In a model submarine a rocker tilts the diving planes through a small link, which is yours. Take x to starboard and z up from the hull's axis, y forward from the rocker arm's front face.

The rocker's arm is 4 mm thick (y -4 to 0). With everything level its 1.8 mm eye is at x = -28, z = -24 and runs fore and aft. The rocker turns 11° each way about x = 0, z = -24. The planes' crank arm is also 4 mm thick (x -35 to -31). Its 1.8 mm eye is at y = 3, z = 0, runs athwartships, and swings 20° each way on a 16 mm arm about y = 19, z = 0.

The link pushes with up to 7.3 N, in fresh water. A push-on keeper, 2 mm long, needs a place behind each arm. Two links a year.

The two eyes stand at right angles, so the link is one wire with a leg for each: one points aft through the rocker, the other to port through the crank. Between them runs a straight 24 mm upright, the height between the eyes.

The wire is 1.5 mm, which leaves 0.3 mm of play in the eyes. Over a 4 mm arm that allows about 4 degrees of tilt. The crank's eye moves 1 mm fore and aft in its swing, which tilts the link by 2.3 degrees, so no ball joint is needed.

The legs are 11 mm long: they cross the gap and the arm and leave room for the keeper. Each arm's middle lies 5 mm from the upright, so 7.3 N bends the wire with 37 N mm, or about 110 MPa. Stainless 316 wire carries that and doesn't rust. Both bends have a 2.25 mm radius, so one tool makes them.

CAD program (CadQuery, mm):

```python
"""Link. The axes point as in the brief, but the origin is the corner where the middle lines of upright and aft leg meet: x = -28, y = 3, z = -24 in the brief's measures, with everything level."""

import cadquery as cq

MODULE = 0.8
WHEEL_TEETH = 48
PINION_TEETH = 12
MOTOR_R = MODULE * (WHEEL_TEETH + PINION_TEETH) / 2
LINK_D = 1.5
LINK_BEND_R = 2.25
LINK_LEG = 11


def station(y):
    """The plane across the hull at y; its axes are x and z, and it faces astern."""
    return cq.Workplane("XZ", origin=(0, y, 0))


path = cq.Wire.makePolygon(
    [cq.Vector(0, -LINK_LEG, 0), cq.Vector(0, 0, 0), cq.Vector(0, 0, MOTOR_R), cq.Vector(-LINK_LEG, 0, MOTOR_R)]
).fillet(LINK_BEND_R)

link = station(-LINK_LEG).circle(LINK_D / 2).sweep(cq.Workplane(obj=path))

result = link
```
